Of the three supports under a small tilting table, this is the fixed one, about which the table swivels by up to 4° when the other two are adjusted. It screws into an M6 thread through a 12 mm thick iron deck and carries the table by a 90° conical dimple, 5 mm across at its mouth, in an underside that must lie 12 mm above the deck. It bears up to 25 N, is fitted once with a spanner before the table goes on, and works indoors; 1,000 a year are required.

A ball in a cone fixes a point and still lets the table tilt, so the post ends in a ball tip of 3 mm radius. In a 90° cone it touches on a circle of 2.1 mm radius, inside the 2.5 mm mouth. That puts the ball's centre 10.26 mm above the deck for a 12 mm gap.

The height must not depend on how far the thread is turned in, so a shoulder seats on the deck. I make that shoulder from hexagon bar, 10 mm across flats and 6 mm high, which gives the spanner its grip with no milling. The M6 stem is 11 mm long and stays inside the 12 mm deck. A relief groove behind the thread lets the shoulder seat flat. Free-cutting steel is strong enough for 25 N and turns quickly; zinc plating keeps rust off.

The model, in build123d:

```python
"""Rear post."""

from math import radians, sin
from build123d import *

LOW = Align.CENTER, Align.CENTER, Align.MIN
HIGH = Align.CENTER, Align.CENTER, Align.MAX
PITCH = {3: 0.5, 4: 0.7, 5: 0.8, 6: 1, 7: 0.5, 8: 1.25, 10: 0.75}  # M7 and M10 are fine threads
RELIEF_W = 1.5  # groove between a thread and its shoulder
EDGE = 0.5  # usual chamfer
TRAY_GAP = 12
TIP_R = 3
DIMPLE_D = 5
TIP_Z = TRAY_GAP + DIMPLE_D / 2 - TIP_R / sin(radians(45))  # centre of the three ball tips, over the base
POST_M, POST_STEM, POST_FLATS, POST_HEX_H = 6, 11, 10, 6


def relief_d(m):
    return m - 1.4 * PITCH[m]


def threaded_stem(m, length, relief=RELIEF_W):
    """A thread that points down from a shoulder at z = 0, with its relief and lead-in."""
    with BuildPart() as stem:
        with Locations((0, 0, -relief)):
            Cylinder(m / 2, length - relief, align=HIGH)
        chamfer(stem.edges().group_by(Axis.Z)[0], (m - relief_d(m)) / 2)
        Cylinder(relief_d(m) / 2, relief, align=HIGH)
    return stem.part


with BuildPart() as post:
    with BuildSketch():
        RegularPolygon(POST_FLATS / 2, 6, major_radius=False)
    extrude(amount=POST_HEX_H)
    Cone(POST_FLATS / 2 - EDGE + POST_HEX_H, POST_FLATS / 2 - EDGE, POST_HEX_H, align=LOW, mode=Mode.INTERSECT)
    add(threaded_stem(POST_M, POST_STEM))
    with Locations((0, 0, TIP_Z)):
        Cylinder(TIP_R, TIP_Z, align=HIGH)
        Sphere(TIP_R)

result = post.part
```
